A rifle rest has a rod pointing forward and an upright post that stops the rifle's fore-end. This part joins the two and lets the post be set anywhere along the rod.

- Datum: the rod's axis, z up.
- Rod: 9.9 mm in diameter, 105 mm long. At least 70 mm of travel is wanted with the part fully on it.
- Post: 16 mm in diameter and 46 mm long, with an 8 mm hole 18 mm deep in its underside. An M4 set screw enters that hole 9 mm above the underside. The post's top must stand at least 50 mm above the rod's axis.
- Clamp: a thumb screw M5 × 14 with a 20 mm head, from the side, pressing on the rod.
- Load: 100 N forward at the post's top.
- Hands and rifle stocks touch it, so no sharp corners. Outdoors.
- 300 a year.

A ball has no corners to catch a stock, and a lathe makes it with its stem in one piece. At 23 mm in diameter it takes 20.7 mm of the rod, which leaves 84 mm of travel.

The top is cut flat 9 mm above the axis, 4 mm over the 10 mm bore. The post stands on this flat, with its top at 55 mm. A stem 7.95 mm in diameter and 16 mm long enters the post's hole and ends short of its bottom. 100 N at the top is 4.6 Nm at the stem's root, or 93 MPa if the stem carried it alone. Aluminium 6061-T6 yields at about 275 MPa.

The M5 thread crosses 6.5 mm of wall. A thumb's 0.5 Nm gives some 500 N, which should hold about 150 N by friction on both sides of the rod; this needs a test. The part is anodised black.

The model, in FreeCAD:

```python
"""Stop ball."""

import math

import FreeCAD as App
import Part
from FreeCAD import Vector

play = 0.05
edge = 0.5
rod_d = 10
ball_d = 23
ball_shoulder = 9
ball_stem_d = 8
ball_stem_l = 16
thumb_m = 5

stem_r = (ball_stem_d - play) / 2
stem_top = ball_shoulder + ball_stem_l
shoulder_angle = math.degrees(math.asin(ball_shoulder / (ball_d / 2)))

# ball and stem, turned in one piece, with the seam clear of the bores
ball = Part.makeSphere(
    ball_d / 2, Vector(0, 0, 0), Vector(0, 0, 1), -90, shoulder_angle, 360
)
stem = Part.makeCylinder(stem_r, ball_stem_l - edge, Vector(0, 0, ball_shoulder))
tip = Part.makeCone(stem_r, stem_r - edge, edge, Vector(0, 0, stem_top - edge))
ball = ball.multiFuse([stem, tip]).removeSplitter()
ball.rotate(Vector(0, 0, 0), Vector(0, 0, 1), -90)

# rod bore, right through along x
ball = ball.cut(
    Part.makeCylinder(rod_d / 2, 2 * ball_d, Vector(-ball_d, 0, 0), Vector(1, 0, 0))
)

# thumb screw bore, from the +y side into the rod bore
ball = ball.cut(
    Part.makeCylinder(thumb_m / 2, ball_d, Vector(0, 0, 0), Vector(0, 1, 0))
)

result = ball
Part.show(result)
```
